Please cover the running gear on the sides of a pool cleaner: fingers out, pool walls unscratched. A dealer takes the cover off to reach the track. One is needed on each side, 40,000 a year.

Heights are from the pool floor, lengths from the machine's mid-length, widths outward from its middle plane. Screws of 3.5 mm go into the running gear at ±26.5 mm, 95 mm high, and into the roller axles at ±150 mm, 43 mm high. All four seats are at 221 mm width. The frame's arms reach 226 mm, between heights of 31 and 63 mm and out to 124 mm from mid-length; a hub 30 mm across round each axle reaches 224 mm. The track rises to 131 mm at mid-length. Above it the shell's lower edge is an arc of 216 mm radius, which falls from 143 mm high at mid-length to 89 mm high at ±143 mm; the cover must stay under it.

A guide roller of 12 mm radius sits at mid-length, 27.4 mm high, out to 223 mm. It must stay open to the floor. The cover rubs along pool walls and dries in the sun. Both sides of the machine are alike end for end.

Because the running gear is the same toward both ends, I make the cover symmetrical about mid-length. One tool then serves both sides.

It is a shallow shell of ASA for the sun, 2.5 mm thick, 356 mm long over its domes and 29 mm deep. It rises to 140 mm at mid-length to cover the track and falls toward the ends, just under the shell's edge. The full, rounded surface slides along a wall and leaves no edge to catch. Over each axle a dome of 28 mm radius gives room for the hub and the screw's boss where the cover is already getting shallow.

A notch in the lower edge leaves the guide roller free. It widens outward, so that it draws from the mould and doesn't trap leaves. With 20 mm open on each side of the roller, a finger could reach the nip where the track runs under it. So the notch's sides come in to 16 mm from mid-length at the rim, which leaves 4 mm beside the roller, and about 6 mm at the roller's outer end. They stand upright, since leaning sides would open the gap again toward the floor.

Four bosses reach in to the seats at 221 mm. The screw heads lie at the bottom of 7.6 mm wells, where they can't scratch the pool. A standard 3.5 mm pan head can itself be 7 mm across, so a 7 mm well would leave it no room. At 7.6 mm it has 0.3 mm all round, and 1.9 mm of wall stays round the well. Two upright ribs stiffen the long face. The mould parts at the rim and has no slides.

The part in CadQuery (millimetres):

```python
"""Side cover, drawn in its place: x along the machine from mid-length, y up from the pool floor, z (or w) outward from the middle plane."""

import math
import cadquery as cq

BOTH = (-1, 1)
THIN = 2.5
DRAFT = 0.6
CORNER = 1.2
CLEAR = {2.9: 3.2, 3.5: 3.9, 4.2: 4.6}
COVER_W, COVER_SEAT_W, DOME_Z, DOME_R, DOME_BLEND = 210, 221, 46, 28, 10
COVER_ROWS = [(-168, 33, 60, 7, 2.6, 2.6), (-160, 24, 71, 13, 3.4, 3.2), (-145, 21, 85, 20, 4, 4), (-125, 20, 101, 24, 4, 4.2),
              (-100, 20, 116, 27, 4, 4), (-50, 20, 134, 29, 4, 3.2), (0, 20, 140, 29, 4, 3)]
# w, half length, top, corner radius; at the rim the sides pass the guide roller by 4, which keeps fingers out
NOTCH_ROWS = [(203, 15.7, 41.5, 12), (210, 16, 41.8, 12), (224, 18, 43, 13), (233, 24, 47, 18), (243, 39, 58, 26)]
COVER_SCREWS = [(-26.5, 95), (26.5, 95)]
AXLE_X, AXLE_Z = 150, 43
AXLES = [(s * AXLE_X, AXLE_Z) for s in BOTH]


def pin(d, z0, z1, at=(0, 0), draft=DRAFT):
    """A boss or core pin, d across at z0, which narrows toward z1."""
    length = abs(z1 - z0)
    return cq.Solid.makeCone(d / 2, d / 2 - length * math.tan(math.radians(draft)), length,
                             cq.Vector(*at, z0), cq.Vector(0, 0, z1 - z0))


def distances(steps):
    """The distance from the start to each end of the steps."""
    marks = [0]
    for step in steps:
        marks.append(marks[-1] + step)
    return marks


def passed(marks, s):
    """How many of the marks lie at or before s."""
    return sum(mark <= s for mark in marks)


def even(rows, count, span):
    """Rows at even steps, on curves that pass through the given rows and never overshoot them."""
    steps = [math.dist(a[:span], b[:span]) for a, b in zip(rows, rows[1:])]
    rates = [[(v - u) / h for u, v in zip(a, b)] for a, b, h in zip(rows, rows[1:], steps)]
    slopes = [rates[0], *([2 * p * q / (p + q) if p * q > 0 else 0 for p, q in zip(a, b)] for a, b in zip(rates, rates[1:])), rates[-1]]
    marks, out = distances(steps), []
    for i in range(count):
        s = i * marks[-1] / (count - 1)
        k = min(passed(marks, s), len(steps)) - 1
        t, h = (s - marks[k]) / steps[k], steps[k]
        out.append([(1 + 2 * t) * (1 - t) ** 2 * a + t * (1 - t) ** 2 * h * p + t * t * (3 - 2 * t) * b + t * t * (t - 1) * h * q
                    for a, b, p, q in zip(rows[k], rows[k + 1], slopes[k], slopes[k + 1])])
    return out


def pillow(rows, wall=0, skirt=3, count=19):
    """A sculpted body that stands on z = 0 and reaches skirt below it; with wall, the room inside it."""
    if wall:
        inner = []
        for k, (x, y0, y1, high, *full) in enumerate(rows):
            a, b = rows[max(k - 1, 0)], rows[min(k + 1, len(rows) - 1)]
            t0, t1, top = [wall * min(math.hypot(1, (b[i] - a[i]) / (b[0] - a[0])), 1.8) for i in (1, 2, 3)]
            if y1 - y0 > t0 + t1 + 3 and high > top:
                inner.append((min(max(x, rows[0][0] + wall), rows[-1][0] - wall), y0 + t0, y1 - t1, high - top, *full))
        rows, skirt = inner, skirt + 1
    wires, lean = [], 0.04
    for x, y0, y1, high, n0, n1 in even(rows, count, 4):
        fine = []
        for k in range(401):
            t, n = k * math.pi / 400, n1 if k < 200 else n0
            z = (high + skirt) * (abs(math.sin(t)) ** (2 / n) if 0 < k < 400 else 0) - skirt
            fine.append(cq.Vector(x, (y0 + y1) / 2 + ((y1 - y0) / 2 - lean * z) * math.copysign(abs(math.cos(t)) ** (2 / n), math.cos(t)), z))
        run = distances((b - a).Length for a, b in zip(fine, fine[1:]))
        spots = [(passed(run, s := run[-1] * k / 14) - 1, s) for k in range(1, 14)]
        points = [fine[0], *(fine[i] + (fine[i + 1] - fine[i]) * ((s - run[i]) / (run[i + 1] - run[i])) for i, s in spots), fine[-1]]
        ways = [cq.Vector(0, -lean, way).normalized() * (run[-1] / 14) for way in (1, -1)]
        wires.append(cq.Wire.assembleEdges([
            cq.Edge.makeSpline(points, tangents=ways, parameters=list(range(15)), scale=False),
            cq.Edge.makeLine(points[-1], points[0]),
        ]))
    return cq.Solid.makeLoft(wires)


def cover_body(wall=0):
    """The side cover as one solid, or the room in it."""
    notch = []
    for w, half, top, radius in NOTCH_ROWS:
        z = w - 0.6 * wall
        corners = [(-half - wall, 0, z), (half + wall, 0, z), (half + wall, top + wall, z), (-half - wall, top + wall, z)]
        face = cq.Face.makeFromWires(cq.Wire.makePolygon([cq.Vector(*p) for p in corners], close=True))
        notch.append(face.fillet2D(radius + wall, [v for v in face.Vertices() if v.Center().y > 1]).outerWire())
    rows = COVER_ROWS + [(-x, *r) for x, *r in COVER_ROWS[-2::-1]]
    body = cq.Workplane(obj=pillow(rows, wall, count=25)).translate((0, 0, COVER_W))
    for x, _ in AXLES:
        dome = (
            cq.Workplane("XY")
            .sphere(DOME_R - wall)
            .rotate((0, 0, 0), (0, 0, 1), 90 + math.copysign(90, x))
            .translate((x, DOME_Z, COVER_W - 1))
        )
        body = body.union(dome)
    return (
        body.faces("%SPHERE")
        .edges("%BSPLINE")
        .filter(lambda e: e.positionAt(0.5).z > COVER_W)
        .fillet(DOME_BLEND + wall)
        .cut(cq.Solid.makeLoft(notch))
    )


room = cover_body(THIN)
room = (
    room.faces()
    .sort(lambda f: f.Area())[-1]
    .edges()
    .filter(lambda e: e.positionAt(0.5).z > COVER_W and abs(e.positionAt(0.5).x) < 60)
    .fillet(CORNER)  # round the notch
)
for at in COVER_SCREWS + AXLES:
    room = room.cut(pin(11.8, 240, COVER_SEAT_W, at))
less = 2 * 14 * math.tan(math.radians(DRAFT))
for x in (-75, 75):  # ribs
    rib = (
        cq.Workplane("XY", origin=(x, 80, 240))
        .rect(1.6, 150)
        .workplane(offset=-14)
        .rect(1.6 - less, 150 - less)
        .loft(ruled=True)
    )
    room = room.cut(rib)

above = cq.Workplane("XY", origin=(0, 80, COVER_W)).rect(500, 300).extrude(60)
cover = cover_body().intersect(above).cut(room)
for at in COVER_SCREWS + AXLES:
    cover = cover.cut(pin(7.6, COVER_SEAT_W + THIN, 245, at, -DRAFT))
screw_holes = (
    cq.Workplane("XY", origin=(0, 0, COVER_SEAT_W - 1))
    .pushPoints(COVER_SCREWS + AXLES)
    .circle(CLEAR[3.5] / 2)
    .extrude(4)
)
result = cover.cut(screw_holes)
```
